A wafer rests by its own weight on three small supports in a robot's hand. This is one support. It wears, so it is replaced from above without taking the hand off the robot.

Measured from the pad that it seats on:
- The wafer's flat underside is 4.0 mm above.
- The pad is 4.2 mm thick and 3.5 mm wide, with an M2 thread right through. Nothing may stand out below it.
- The nearest wall is 9.7 mm from the thread's axis, and from 3.8 mm up a wafer guide overhangs it to 9.1 mm, so a small spanner fits.

Load and surroundings:
- 0.17 N downward. The wafer may slide up to 2 mm across the support while it centres.
- Tightening torque: 0.01 N m.
- Neither metal nor carbon may come off on the wafer.
- Vacuum to 1e-6 mbar, 15 to 100 °C.

Yearly need: 450.

Natural PEEK suits the vacuum and the heat, and has neither metal nor carbon filler to leave on the wafer. A hexagon is milled on the end of a rod. Dome, seat and thread are then turned in one chucking, so the pin stands square and its height is true.

The top is a dome of 1.3 mm radius on a 2.1 mm post, so a sliding wafer meets a smooth curve and not an edge. It peaks 4.0 mm above the seat.

The collar is 3.5 mm across flats, as wide as the pad, and 1.9 mm high for the spanner. The M2 stem is 4.2 mm long and ends flush with the pad's underside.

A relief, 1.5 mm in diameter and 1.1 mm long, lets the collar seat fully and leaves 3.1 mm for the thread. It is the weakest section: 0.01 N m gives 16T/πd³ = 15 MPa in shear, which PEEK bears.

The part in OpenSCAD (millimetres):

```openscad
// Contact pin.

$fn = 96;

THREAD_D = 2;
PAD_T = 4.2;
COLLAR_AF = 3.5;
COLLAR_H = 1.9;
PIN_H = 4;
POST_D = 2.1;
DOME_R = 1.3;
STEM_L = PAD_T;
STEM_CHAMFER = 0.2;
RELIEF_D = 1.5;  // thread relief
RELIEF_W = 1.1;

stem = THREAD_D / 2;
neck = RELIEF_D / 2;
post = POST_D / 2;

dome_start = acos(post / DOME_R);
dome_steps = 24;

module pin_profile() {
    polygon(concat(
        [
            [0, -STEM_L],
            [stem - STEM_CHAMFER, -STEM_L],
            [stem, STEM_CHAMFER - STEM_L],
            [stem, -RELIEF_W],
            [neck, -RELIEF_W],
            [neck, 0],
            [post, 0]
        ],
        [
            for (i = [0 : dome_steps])
                let (a = dome_start + (90 - dome_start) * i / dome_steps)
                [DOME_R * cos(a), PIN_H - DOME_R + DOME_R * sin(a)]
        ]
    ));
}

module collar() {
    linear_extrude(COLLAR_H)
        rotate(30)
            circle(r = COLLAR_AF / 2 / cos(30), $fn = 6);
}

union() {
    rotate_extrude() pin_profile();
    collar();
}
```
